Under each wing of a survey drone a pod holds a motor's speed controller. The pod's underside opens for service, and this part closes it; the same part serves left and right.

In mm from the pod's centre plane, y forward, z up:
- Opening from y = 5 to 105, up each side to z ≈ 68.
- Pod outside: half width 18 to 19, lowest line z = 56 at y = 20, 57 at y = 55, 60 at y = 103. Flush fit.
- A ledge round the opening, 1.5 below the outer surface.
- M2 inserts on the centre line at y = 12 and 98, 2.2 below the surface.
- The controller, 18 × 30 × 7, is centred at y = 36 with its underside at z = 66. It needs moving air: at least 90 mm² of outlet.
- Cables lie between controller and cover.
- Load: air pressure. Fair weather.
- 120 a year, two on each aircraft.

Two screws on the centre line are all the pod offers, 86 mm apart. A flat lid of that length would gape between them; this one is a trough with sides that rise about 10 mm, and that depth keeps a 1.2 mm skin straight.

The outlet belongs where the heat is. Two slots, each 18 × 3.5 mm, lie at y = 30, directly under the controller, and open about 120 mm² together. They run fore and aft, and they also let water drip out.

Under each screw the skin thickens to a pad 6 mm across and 2.2 mm deep that rests on the insert, so tightening doesn't dish the cover. The head sits on a 0.3 mm spot face.

At 120 a year a mould is still hard to justify for so small a part, and the pod itself curves both ways. PA12 powder printing gives the matching surface directly. The cover is built on end, and being symmetric it fits both sides.

CAD program (FreeCAD, mm):

```python
"""Nacelle cover."""

import math

import FreeCAD as App
import Part
from FreeCAD import Vector

WALL = 1.2
SPOT = 0.3  # spot face under a cover's screw
SCREWED = dict(head=4.6, hole=2.4, pad=6, deep=2.2)  # a cover's fixing: three diameters, and the depth of the pad
NACELLE = dict(full=(2.7, 3.0), rows=[
    (-95, 5, 69, 77, 73), (-70, 12, 60, 82, 72), (-40, 16, 57, 88, 73), (-10, 17.5, 56, 92, 74), (20, 18.5, 56, 95, 75), (55, 19.3, 57, 98, 76),
    (85, 19.3, 58, 99, 77), (103, 19.1, 60, 97, 78), (113, 18.7, 63, 94, 78)])
NACELLE_COVER = [(3, 40), (7, 68), (56, 68.5), (104, 68), (107, 40)]


def post(seat, d, z0, z1):
    """A cylinder on a seat, from z0 to z1 along its outward axis."""
    origin, out = seat
    return Part.makeCylinder(d / 2, z1 - z0, origin + out * z0, out)


def steps(start, end, count):
    return [start + (end - start) * k / (count - 1) for k in range(count)]


def blend(rows, s):
    """The row at s, on curves that pass through the given rows and never overshoot them."""
    k = min(max(sum(row[0] <= s for row in rows) - 1, 0), len(rows) - 2)
    rates = [[(b - a) / (q[0] - p[0]) for a, b in zip(p, q)] for p, q in zip(rows, rows[1:])]
    slopes = [[2 * p * q / (p + q) if p * q > 0 else 0 for p, q in zip(rates[max(i - 1, 0)], rates[min(i, len(rates) - 1)])] for i in (k, k + 1)]
    h = rows[k + 1][0] - rows[k][0]
    t = (s - rows[k][0]) / h
    return [(1 + 2 * t) * (1 - t) ** 2 * a + t * (1 - t) ** 2 * h * p + t * t * (3 - 2 * t) * b + t * t * (t - 1) * h * q
            for a, b, p, q in zip(rows[k], rows[k + 1], *slopes)][1:]


def pod_point(body, y, turn, inset=0.0):
    """A point on a hull, nacelle or fairing, `turn` degrees up from its widest line and `inset` under its skin."""
    half, keel, crown, mid = blend(body["rows"], y)
    slant = [math.hypot(1, (b - a) / 6) for a, b in zip(blend(body["rows"], y - 3), blend(body["rows"], y + 3))]
    across, up = math.cos(math.radians(turn)), math.sin(math.radians(turn))
    high, power = (crown - mid - inset * slant[2], body["full"][0]) if up > 0 else (mid - keel - inset * slant[1], body["full"][1])
    reach = (abs(across) ** power + abs(up) ** power) ** (-1 / power)
    return Vector((half - inset * slant[0]) * reach * across, y, mid + high * reach * up)


def pod_section(body, y, inset=0.0):
    points = [pod_point(body, y, turn, inset) for turn in range(-162, 198, 18)]
    curve = Part.BSplineCurve()
    curve.interpolate(Points=points, PeriodicFlag=True, Parameters=[float(k) for k in range(len(points) + 1)])
    return Part.Wire([curve.toShape()])


def pod(body, y0, y1, inset=0.0, pitch=14):
    sections = [pod_section(body, y, inset) for y in steps(y0, y1, math.ceil((y1 - y0) / pitch) + 1)]
    return Part.makeLoft(sections, True, False, False, 8)


def pod_seat(body, y, turn):
    """A screw's place on the skin: its origin and the direction that points out."""
    along = pod_point(body, y + 1, turn) - pod_point(body, y - 1, turn)
    around = pod_point(body, y, turn + 1) - pod_point(body, y, turn - 1)
    return pod_point(body, y, turn), along.cross(around).normalize()


NACELLE_SEATS = [pod_seat(NACELLE, 12, -90), pod_seat(NACELLE, 98, -90)]


def side_outline(points, half=70):
    """A cover's outline as seen from the side, run across the body."""
    p = [Vector(-half, y, z) for y, z in points]
    sides = Part.makePolygon([p[1], p[0], p[4], p[3]])
    top = Part.Arc(p[3], p[2], p[1]).toShape()
    prism = Part.Face(Part.Wire(sides.Edges + [top])).extrude(Vector(2 * half, 0, 0))
    corners = [e for e in prism.Edges if e.BoundBox.XLength > half]
    return prism.makeFillet(8, corners)


def span_of(body, points):
    return min(p[0] for p in points) - 5, min(max(p[0] for p in points) + 5, body["rows"][-1][0])


def door(body, points, seats, fixing=SCREWED):
    """A flush cover, cut from the skin, with a pad under each screw."""
    y0, y1 = span_of(body, points)
    room = pod(body, y0, y1, WALL)
    for seat in seats:
        room = room.cut(post(seat, fixing["pad"], -fixing["deep"], 1))
    part = pod(body, y0, y1).common(side_outline(points)).cut(room)
    for seat in seats:
        part = part.cut(post(seat, fixing["head"], -SPOT, 2))
        part = part.cut(post(seat, fixing["hole"], -fixing["deep"] - 1, 0))
    return part


def slot(x, y, z, length, width, height):
    """A round-ended slot along y, centred on x and y, that rises from z."""
    r = width / 2
    reach = length / 2 - r
    a, b = Vector(x + r, y - reach, z), Vector(x + r, y + reach, z)
    c, d = Vector(x - r, y + reach, z), Vector(x - r, y - reach, z)
    outline = Part.Wire([
        Part.LineSegment(a, b).toShape(),
        Part.Arc(b, Vector(x, y + length / 2, z), c).toShape(),
        Part.LineSegment(c, d).toShape(),
        Part.Arc(d, Vector(x, y - length / 2, z), a).toShape(),
    ])
    return Part.Face(outline).extrude(Vector(0, 0, height))


cover = door(NACELLE, NACELLE_COVER, NACELLE_SEATS)
for x in (-5, 5):  # air leaves past the speed controller
    cover = cover.cut(slot(x, 30, 50, 18, 3.5, 12))

result = cover
Part.show(result)
```
